The right end of a power supply's pull handle needs an anchor in the narrow gap between fan and mains inlet. Millimetres: x from the case's left side, y back from the panel's front face, z from the underside.
- Gap: fan to x41.5, inlet body from x46.6. The handle's seat wants a 0.8 thick ear with its outer face at x43, up to 8.6 high and 8.6 forward.
- M3 countersunk screw, head 5.4, from the right at y−4.8, z20.
- Panel 0.8 thick, with a slot z14.7–23.3.
- Floor z0–0.8 and cover z37.9–38.7, each with an opening y7.8–14.2.
- The slot and both openings are open toward the fan. The part goes in sideways from there, before the fan and the cover.
- Four fan leads cross at z28.2–31.8, just behind the panel.
- Load 75 N forward at the screw.
- The panel must not bow forward beside the slot.
- 100,000 a year.

A flat plate is all the gap needs, so the part is blanked from 0.8 galvanised steel, tumbled and countersunk, with no bend.

The pull goes into floor and cover, not into the thin panel. A 6 wide tenon at each end stands in its opening and takes 37.5 N. At the floor it bears on 0.8 × 0.7, which is 67 MPa, well under the steel's yield. Beside the screw hole the ear keeps 3.1 mm²: 24 MPa.

The neck through the panel is 7.4 high, while the ear in front reaches 1.2 higher. This shoulder and the plate's nose behind the panel stand 1.2 apart, with the 0.8 panel between them, so the panel can't bow far either way.

An opening from z 26.8 to 33.2 in the front edge lets the fan's leads through with 1.4 to spare beyond the outer leads' centres.

CAD program (FreeCAD, mm):

```python
"""Handle bracket. The right ear. Its tenons lead the pull into floor and cover, and its slot steadies the panel.

Drawn flat: x here is the brief's y, y here is the brief's z, and z here runs to the right from the brief's x42.2.
"""

import FreeCAD as App
import Part
from FreeCAD import Vector

HEIGHT = 38.7
SHEET = 0.8
PLAY = 0.1
CEILING = HEIGHT - SHEET
SCREW_HOLE = 4.5
FLARE = 0.45  # depth of the countersinks
FAN_Z = 20
LEADS_Z = (31.8, 30.6, 29.4, 28.2)
EAR_L = 8.6
EAR_H = 8.6
EAR_SCREW_Y = -4.8
EAR_Z = (FAN_Z - EAR_H / 2, FAN_Z + EAR_H / 2)
BRACKET_L, TENON_Y, NECK_Z, SLOT_PLAY = 16, (8, 14), 23.1, 0.2  # bracket of the right ear


def upright(shape):
    """The edges that run through the sheet."""
    return [e for e in shape.Edges if abs(e.tangentAt(e.FirstParameter).z) > 0.9]


def span(u0, u1, v0, v1, r=0):
    """A rectangle of sheet by its edges."""
    plate = Part.makeBox(u1 - u0, v1 - v0, SHEET, Vector(u0, v0, 0))
    return plate.makeFillet(r, upright(plate)) if r else plate


nose, low, high = SHEET + SLOT_PLAY, SHEET + PLAY, CEILING - SLOT_PLAY

outline = [
    (nose, EAR_Z[0]), (nose, NECK_Z), (-SLOT_PLAY, NECK_Z), (-SLOT_PLAY, EAR_Z[1]),
    (-EAR_L, EAR_Z[1]), (-EAR_L, EAR_Z[0]),
]
wire = Part.makePolygon([Vector(x, y, 0) for x, y in outline + outline[:1]])
ear = Part.Face(wire).extrude(Vector(0, 0, SHEET))
ear = ear.makeFillet(1, [e for e in upright(ear) if e.CenterOfMass.x < -EAR_L + 0.01])

screw = Part.makeCylinder(SCREW_HOLE / 2, SHEET + 2, Vector(EAR_SCREW_Y, FAN_Z, -1))
flare = Part.makeCone(
    SCREW_HOLE / 2, SCREW_HOLE / 2 + FLARE, FLARE, Vector(EAR_SCREW_Y, FAN_Z, SHEET - FLARE)
)

bracket = (
    span(nose, BRACKET_L, low, high, 1)
    .fuse(span(*TENON_Y, PLAY, HEIGHT + SLOT_PLAY))
    .fuse(ear)
    .cut(span(-2, 6.5, LEADS_Z[-1] - 1.4, LEADS_Z[0] + 1.4, 1.5))
    .cut(screw)
    .cut(flare)
    .removeSplitter()
)

result = bracket
Part.show(result)
```
